The first segment of a prosthetic thumb is a case in two halves that meet on the plane x = 0. Design the half at +x; the other will be shaped to suit. The origin is the thumb's main pivot, which runs along x; z points to the tip, y to the gripping side.

- Pivot: a fixed steel hub, 8.94 mm in diameter and 10 long, with a fixed worm wheel, 17.6 × 5 mm, in its middle. A square steel shaft, 6.6 mm over its corners, carries the hub and runs out through both flanks into the base.
- Worm: its axis passes 11.7 mm from the pivot, on the gripping side, and leans 19° from z toward the back. It turns in two bronze bushes with 6 mm bodies and 8 mm flanges, whose inner faces lie 9.0 mm above and 4.9 mm below the mesh.
- Gearmotor: 12 mm wide along x, 10 deep, 32 long, its face 13.4 mm beyond the mesh, with a lead that leaves toward the base.
- End joint: a 4.47 mm axle along x at y = 0.8, z = 52, with a torsion spring round it.
- Forks on the base and on the end segment are 16.5 mm wide inside. The end segment's is hollowed to 11.2 mm from the axle. The base's has its floor 14.9 mm from the pivot, with a recess for the worm's housing, turned about the pivot: 12.8 mm wide out to a radius of 16.5 mm, then narrowing to 7.2 mm at 19.6 mm. The steel shaft on which the base swings crosses that recess, with its near face 19.0 mm from the pivot.

The worm pushes on its bushes with up to 375 N. The bushes must stay in line. We build 100 a year.

Splitting the case on the plane of worm and motor lets a fitter lay the whole drive in from the side. Powder-printed PA12 forms all these pockets in one piece, and the running bores are reamed afterwards.

The half is 8 mm deep, so the closed thumb is 16 mm wide in its 16.5 mm forks. The motor's pocket takes 6.25 mm of that and leaves 1.75 mm of flank. A 9 mm bore turns on the hub, and a chamber of 18.2 mm clears the wheel.

The bushes sit in 6 mm half-seats, with pockets for their flanges. The housing is thickened round the outer bush, which takes the push in a pinch.

Three 1.7 mm pilot holes take tapping screws from the other half: one beside each bush, where the worm tries to part the case, and one at the nose. Two peg holes align the halves. The far one is a slot, 3.6 × 2.6 mm, so that small errors in peg spacing don't hold the case open.

The part in CadQuery (millimetres):

```python
"""Thumb front."""

import math
import cadquery as cq

FLOAT = 0.25  # the motors hang on their shafts, and their pockets only keep them from turning
MOTOR_W, MOTOR_H, MOTOR_GEARS, MOTOR_CAN, MOTOR_BACK = 12, 10, 9, 15, 32  # N20 with encoder
ENCODER_AT, MAGNET_D = MOTOR_GEARS + MOTOR_CAN + 2, 7.6
THUMB_ROWS = [  # z, half width, back, front, corner
    (-15, 9, -13.6, 13.8, 4), (0, 9.5, -13.5, 13.6, 4.5), (10, 10, -12.7, 13.3, 5), (32, 10, -11.5, 11.8, 5), (45, 10, -10.6, 12.1, 5), (52, 10, -10.2, 11.8, 5), (64, 10, -10.2, 11.8, 5)]
THUMB_ROOT_W, THUMB_HEEL_R = 16, 13.2
THUMB_JOINT = (0.8, 52)
THUMB_NOSE_R = 10.8
AXLE_BORE = 4.5
NOSE_SCREW = (7.1, 44)
THUMB_PEGS, THUMB_PEG_HOLE = [(-4.5, 14), (7.6, 54.2)], 2.6  # the second stands in a slot
COIL_WIRE, COIL_R, COIL_PITCH, COIL_WRAP, COIL_LEG = 0.6, 2.9, 0.7, 5 * 360 + 90, 7.5  # opens the end joint
COIL_HALF = COIL_PITCH * COIL_WRAP / 720
COIL_ROOM = COIL_HALF + 0.7
THUMB_NICK, THUMB_NICK_D, THUMB_NICK_X = (11, 39.5), 3, 4.5  # the nick in each gripping edge
THUMB_LEAD, THUMB_LEAD_W = [(-11.1, -14), (-11.1, 2), (-9, 20), (-7, 41)], 2.4
MODULE = 0.8
TEETH = 20
WORM_PITCH_D = 7.2
WORM_D = WORM_PITCH_D + 2 * MODULE
WHEEL_D = MODULE * (TEETH + 2)
CENTRES = (MODULE * TEETH + WORM_PITCH_D) / 2 + 0.1  # opened; with the backlash, the reamed seats may come out 0.13 close before the mesh binds
WORM_HALF = 3.8
WORM_HUB = (5.8, 9)
WORM_MOTOR = 13.4
WORM_SHOULDER = -4.6
BUSH_D, BUSH_FLANGE_D, BUSH_FLANGE_T = 6, 8, 1
WORM_SHIM_T = 0.3
END_PLAY = 0.03
BARREL = [(4.7, -8.9), (5.9, -6), (5.9, WORM_MOTOR)]  # outside of the worm's housing: radius, z
GEAR_SCREW_L = 9.5
GEAR_GRIP = 3.5
GEAR_PILOT = 1.7
GEAR_BOSS_D = 5.6
GEAR_SCREWS = [(-5.7, -10), (-8.3, 11.3)]  # y, z: one beside each bush of the thumb, from its back half
SADDLE, SADDLE_ENDS = [(14.6, THUMB_ROOT_W / 2), (14.6, 6.1), (16.3, 6.1), (18.8, 3.9)], (-11, -4.4)  # thickens the housing round the end bush, inside the base's recess and to 0.2 from the shaft on which the base swings
HUB_BORE = 9
WHEEL_FACE = 5
WHEEL_L = 10
WORM_TILT = 19


def between(rows, at):
    """The row at a place, on curves that pass through the given rows without overshooting them."""
    steps = [b[0] - a[0] for a, b in zip(rows, rows[1:])]
    rates = [[(v - u) / h for u, v in zip(a, b)] for a, b, h in zip(rows, rows[1:], steps)]
    slopes = [rates[0], *([2 * p * q / (p + q) if p * q > 0 else 0 for p, q in zip(a, b)] for a, b in zip(rates, rates[1:])), rates[-1]]
    k = min(max(sum(r[0] <= at for r in rows) - 1, 0), len(steps) - 1)
    t, h = min(max((at - rows[k][0]) / steps[k], 0), 1), steps[k]
    return (at, *[(1 + 2 * t) * (1 - t) ** 2 * a + t * (1 - t) ** 2 * h * p + t * t * (3 - 2 * t) * b + t * t * (t - 1) * h * q for a, b, p, q in zip(rows[k], rows[k + 1], slopes[k], slopes[k + 1])][1:])


def even(rows, count):
    """Rows at even steps along the surface, so that a loft through them doesn't bulge."""
    run = [0]
    for a, b in zip(rows, rows[1:]):
        run.append(run[-1] + math.hypot(b[0] - a[0], max(abs(v - u) for u, v in zip(a[1:], b[1:]))))
    return [between([(s, *r) for s, r in zip(run, rows)], run[-1] * k / (count - 1))[1:] for k in range(count)]


def limb(rows, count=20):
    """A smooth body along z through rows of z, half width, two y and a corner radius."""
    sections = []
    for z, half, y0, y1, corner in even(rows, count):
        face = cq.Sketch().rect(2 * half, y1 - y0).vertices().fillet(corner).reset().faces().val()
        sections.append(face.outerWire().moved(cq.Location((0, (y0 + y1) / 2, z))))
    return cq.Workplane(obj=cq.Solid.makeLoft(sections))


def block(xs, ys, zs):
    return (
        cq.Workplane("XY")
        .box(xs[1] - xs[0], ys[1] - ys[0], zs[1] - zs[0], centered=False)
        .translate((xs[0], ys[0], zs[0]))
    )


def turned(points):
    """A body of revolution about z from its half section (radius, z)."""
    return cq.Workplane("XZ").polyline(points).close().revolve(360, (0, 0), (0, 1))


def motor_room():
    """Pocket for the worm's gearmotor, with 1 mm round its encoder's magnet."""
    w, h, magnet = MOTOR_W / 2 + FLOAT, MOTOR_H / 2 + FLOAT, ENCODER_AT + 1.5
    can = cq.Workplane("XY", origin=(0, 0, WORM_MOTOR - FLOAT)).rect(2 * w, 2 * h).extrude(magnet + FLOAT)
    end = cq.Workplane("XY", origin=(0, 0, WORM_MOTOR + magnet)).circle(MAGNET_D / 2 + 1).extrude(MOTOR_BACK + 1 - magnet)
    return can.union(end)


def on_drive(part):
    """Moves a part from the worm's frame to its place in the thumb."""
    return part.translate((0, CENTRES, 0)).rotate((0, 0, 0), (1, 0, 0), WORM_TILT)


BUSH_SEATS = (WORM_SHOULDER - WORM_SHIM_T - BUSH_FLANGE_T, WORM_HUB[1] + END_PLAY + BUSH_FLANGE_T)
THREAD_ROOM, THREAD_END, FLANGE_ROOM = WORM_D + 0.7, WORM_HALF + 0.6, BUSH_FLANGE_D + 0.5
WORM_ROOM = [(BARREL[0][1] - 3, BUSH_SEATS[0], BUSH_D), (BUSH_SEATS[0], -THREAD_END, FLANGE_ROOM), (-THREAD_END, THREAD_END, THREAD_ROOM), (THREAD_END, BUSH_SEATS[1], FLANGE_ROOM), (BUSH_SEATS[1], WORM_MOTOR, BUSH_D)]
WHEEL_ROOM = WHEEL_D + 0.6


def worm_barrel():
    return turned([(0, BARREL[0][1]), *BARREL, (0, BARREL[-1][1])])


def about_pivot(rows):
    """A body of revolution about x, from rows of radius and half width."""
    half = [(rows[0][1], 0), *[(w, r) for r, w in rows]]
    outline = half + [(-w, r) for w, r in half[::-1]]
    return cq.Workplane("XZ").polyline(outline).close().revolve(360, (0, 0), (1, 0))


def thumb_body():
    """Both halves of the first segment as one, with the room for the drive."""
    jy, jz = THUMB_JOINT
    saddle = (
        about_pivot(SADDLE)
        .translate((0, -CENTRES, 0))
        .intersect(block((-10, 10), (-CENTRES / 2, 10), SADDLE_ENDS))
    )
    boss = (
        cq.Workplane("YZ", origin=(-GEAR_GRIP, *GEAR_SCREWS[0]))
        .circle(GEAR_BOSS_D / 2)
        .extrude(GEAR_GRIP + THUMB_ROOT_W / 2)
    )
    # round heel and round nose, between flat flanks
    profile = (
        cq.Workplane("YZ")
        .moveTo(-THUMB_HEEL_R, 0)
        .threePointArc((0, -THUMB_HEEL_R), (THUMB_HEEL_R, 0))
        .lineTo(16, 12)
        .lineTo(jy + THUMB_NOSE_R, jz)
        .threePointArc((jy, jz + THUMB_NOSE_R), (jy - THUMB_NOSE_R, jz))
        .lineTo(-16, 12)
        .close()
        .extrude(THUMB_ROOT_W / 2, both=True)
    )
    thumb = limb(THUMB_ROWS, 18).intersect(profile)

    # the hump above the base
    for part in (worm_barrel(), saddle, boss):
        thumb = thumb.union(on_drive(part))

    for s in (-1, 1):
        nick = cq.Workplane("YZ", origin=(s * THUMB_NICK_X, *THUMB_NICK)).circle(THUMB_NICK_D / 2).extrude(s * (12 - THUMB_NICK_X))
        thumb = thumb.cut(nick)

    # the spring's coil, its lower leg, and the sweep of its upper leg
    low = -COIL_R - COIL_WIRE / 2
    coil = (
        cq.Workplane("YZ", origin=(0, jy, jz))
        .circle(COIL_R + 0.8)
        .extrude(COIL_ROOM, both=True)
        .polyline([(0, low), (COIL_LEG + 0.6, low), (COIL_LEG + 0.6, 0.9 - COIL_R), (0, 0.9 - COIL_R)])
        .close()
        .extrude(COIL_ROOM, both=True)
        .polyline([(-COIL_R - 0.5, -1), (-8, 12), (9, 12), (-1, 1.3)])
        .close()
        .extrude(COIL_ROOM, both=True)
    )
    axle = cq.Workplane("YZ", origin=(0, jy, jz)).circle(AXLE_BORE / 2).extrude(12, both=True)
    thumb = thumb.cut(coil).cut(axle)

    steps = [(d / 2, z) for z0, z1, d in WORM_ROOM for z in (z0, z1)]
    worm_room = turned([(0, steps[0][1]), *steps, (0, steps[-1][1])])
    thumb = thumb.cut(on_drive(worm_room)).cut(on_drive(motor_room()))

    for d, w in ((WHEEL_ROOM, WHEEL_FACE + 0.4), (HUB_BORE, WHEEL_L + 0.3), (7.5, 30)):
        thumb = thumb.cut(cq.Workplane("YZ").circle(d / 2).extrude(w / 2, both=True))

    # way for the lead
    lead = (
        cq.Workplane("YZ")
        .polyline([
            *[(y - THUMB_LEAD_W / 2, z) for y, z in THUMB_LEAD],
            (-3, 42),
            (-3, 34),
            *[(y + THUMB_LEAD_W / 2, z) for y, z in THUMB_LEAD[2::-1]],
        ])
        .close()
        .extrude(1.6, both=True)
    )
    return thumb.cut(lead)


near, far = THUMB_PEGS
slot_angle = math.degrees(math.atan2(far[1] - near[1], far[0] - near[0]))
half = thumb_body().intersect(block((0, 20), (-30, 30), (-30, 110)))

peg_hole = cq.Workplane("YZ").center(*near).circle(THUMB_PEG_HOLE / 2).extrude(THUMB_PEG_HOLE)
peg_slot = cq.Workplane("YZ").center(*far).slot2D(THUMB_PEG_HOLE + 1, THUMB_PEG_HOLE, slot_angle).extrude(THUMB_PEG_HOLE)
half = half.cut(peg_hole).cut(peg_slot)

pilot_depth = GEAR_SCREW_L - GEAR_GRIP + 0.6
gear_pilots = cq.Workplane("YZ").pushPoints(GEAR_SCREWS).circle(GEAR_PILOT / 2).extrude(pilot_depth)
nose_pilot = cq.Workplane("YZ").center(*NOSE_SCREW).circle(GEAR_PILOT / 2).extrude(pilot_depth)
half = half.cut(on_drive(gear_pilots)).cut(nose_pilot)

result = half
```
